Where the lead leaves our servo, it passes a sharp-edged notch in an aluminium wall. Protect it there and keep dust and splashes out.

The notch is 6.6 mm wide and 3.2 mm high, in a wall 1.3 mm thick (1.1 mm over its lowest 2 mm), and is open at the bottom. A flat nylon cover closes it and is screwed down, so it can squeeze whatever lies in the notch. The cover's O-ring crosses under the notch, in a groove that runs from 0.4 to 1.2 mm behind the wall's outer face, and stands 0.17 mm proud. The lead is a flat ribbon of three wires, each 1.6 mm across and 1.6 mm apart, joined by a 0.6 mm web; its middle lies 1.6 mm above the cover. It can be threaded through before it gets its plug and is soldered.

Outside, stay within 1.2 mm of the wall, because trays are close. Inside, there is 1.5 mm. Gear grease may reach it, and users tug at the lead. 50,000 a year.

Grease rules out natural rubber, so this is NBR, moulded to shape.

The body is 0.3 mm wider and 0.3 mm higher than the notch. When the cover is screwed down, the rubber closes on the wires and against the metal at the same time. The way through it follows the ribbon, three 1.6 mm rounds with the web between, because an oval hole would leave gaps between the wires.

A flange on each side of the wall, 0.8 mm thick, keeps the grommet in place when the lead is pulled or pushed. The flanges overlap the notch by 0.9 mm at the sides and top and have rounded upper corners. At the bottom they end flush with the body, since the cover is flat there but for its O-ring, which presses into the body's underside.

That flat underside is also where the mould parts, and a side core forms the way for the lead. How hard a tug the squeeze can hold, before it reaches the solder, is to be tested.

CAD program (build123d, mm):

```python
"""Grommet, as moulded. x runs inwards from the wall's outer face; z = 0 is the lead's middle, 1.6 mm above the cover."""

from build123d import *

SLEEVE_WALL = 1.3
NOTCH_W, NOTCH_H, GROMMET_SQUEEZE = 6.6, 3.2, 0.3  # the closed case squeezes the grommet onto the lead
WIRE_D, WEB_T, FLANGE_T, FLANGE_LAP = 1.6, 0.6, 0.8, 0.9


def ribbon_outline():
    with BuildSketch() as ribbon:
        Rectangle(2 * WIRE_D, WEB_T)
        for k in (-1, 0, 1):
            with Locations((k * WIRE_D, 0)):
                Circle(WIRE_D / 2)
    return ribbon.sketch


with BuildPart() as grommet:
    with BuildSketch(Plane.YZ), Locations((0, GROMMET_SQUEEZE / 2)):
        Rectangle(NOTCH_W + GROMMET_SQUEEZE, NOTCH_H + GROMMET_SQUEEZE)
    extrude(amount=SLEEVE_WALL)
    with BuildSketch(Plane.YZ.offset(-FLANGE_T), Plane.YZ.offset(SLEEVE_WALL)) as flanges:
        with Locations((0, FLANGE_LAP / 2)):
            Rectangle(NOTCH_W + 2 * FLANGE_LAP, NOTCH_H + FLANGE_LAP)
        fillet(flanges.vertices().group_by(Axis.Y)[-1], FLANGE_LAP)
    extrude(amount=FLANGE_T)
    with BuildSketch(Plane.YZ):
        add(ribbon_outline())
    extrude(amount=SLEEVE_WALL + FLANGE_T, both=True, mode=Mode.SUBTRACT)

result = grommet.part
```
